Requirements for the return spring of a thumb-operated latch, 20,000 a year:

- It sits on a 4.9 mm pin, between two ears 14 mm apart.
- On one side of the pin's axis, 6.5 mm away, is the fixed face of the housing. On the other side, 8 mm away, is the latch's thumb pad. Both can be reached up to 18 mm below the pin.
- Pressing the pad turns it 38 degrees toward the housing.
- Torque on the latch: at least 50 N mm at rest, so that it always springs home, and at most 200 N mm when fully pressed, so that a thumb can work it.
- Indoor air; it can't be reached for oiling or replacement once the latch is fitted.

The pin runs through the middle and the two faces lie on either side of it, which suits a torsion spring with two straight legs. It is wound from 1.2 mm stainless 301 wire, which needs no plating.

The coil's mean diameter is 6.8 mm. That leaves 5.6 mm inside, and winding it 38 degrees tighter takes off only 0.1 mm, so it stays clear of the pin. About 7.4 turns at 1.4 mm pitch make a body 11.6 mm long between the ears, with small gaps so that the turns don't rub.

The legs are 18 mm long and bear near their ends, where the contact force is low.

With the legs counted as half a turn, the rate is 190,000 × 1.2⁴ / (10.8 × 6.8 × 8) = 670 N mm a turn. Fitted with 40 degrees of preload, the spring gives 75 N mm at rest and 145 N mm after the 38 degrees. The program draws it as fitted, with 21 degrees between the legs; it must be wound with 61 degrees between them, or it has no torque at rest. The wire then sees 32 × 145 / (π × 1.2³) = 855 MPa, which hard-drawn 301 bears.

The part in FreeCAD (millimetres):

```python
"""Latch spring, drawn as fitted; when free, its legs stand 40 degrees further apart.

One leg bears on the housing, the other on the thumb pad; pressing the pad winds it tighter
"""

from math import asin, atan2, cos, degrees, hypot, radians, sin

import FreeCAD as App
import Part
from FreeCAD import Vector

PIN_OFF = 6.5
PAD_X = -8
WIRE_D = 1.2
COIL_R = 3.4
COILS = 7
COIL_PITCH = 1.4
LEG_L = 18


def leg_angle(reach):
    """How far a leg of the spring splays to bear on a face that lies so far from the pin."""
    return degrees(asin((reach - WIRE_D / 2) / hypot(LEG_L, COIL_R)) - atan2(COIL_R, LEG_L))


WINDING = 360 * COILS + 180 - leg_angle(PIN_OFF) - leg_angle(-PAD_X)
COIL_L = COIL_PITCH * WINDING / 360

helix = Part.makeHelix(COIL_PITCH, COIL_L, COIL_R)
helix.translate(Vector(0, 0, -COIL_L / 2))
coil = helix.Edges[0]
start, end = coil.valueAt(coil.FirstParameter), coil.valueAt(coil.LastParameter)
leg_start = start - Vector(0, LEG_L, 0)
leg_end = end + Vector(-sin(radians(WINDING)), cos(radians(WINDING)), 0) * LEG_L
path = Part.Wire([Part.makeLine(leg_start, start), coil, Part.makeLine(end, leg_end)])

profile = Part.Wire(Part.makeCircle(WIRE_D / 2, leg_start, Vector(0, 1, 0)))
result = path.makePipeShell([profile], True, True)
Part.show(result)
```
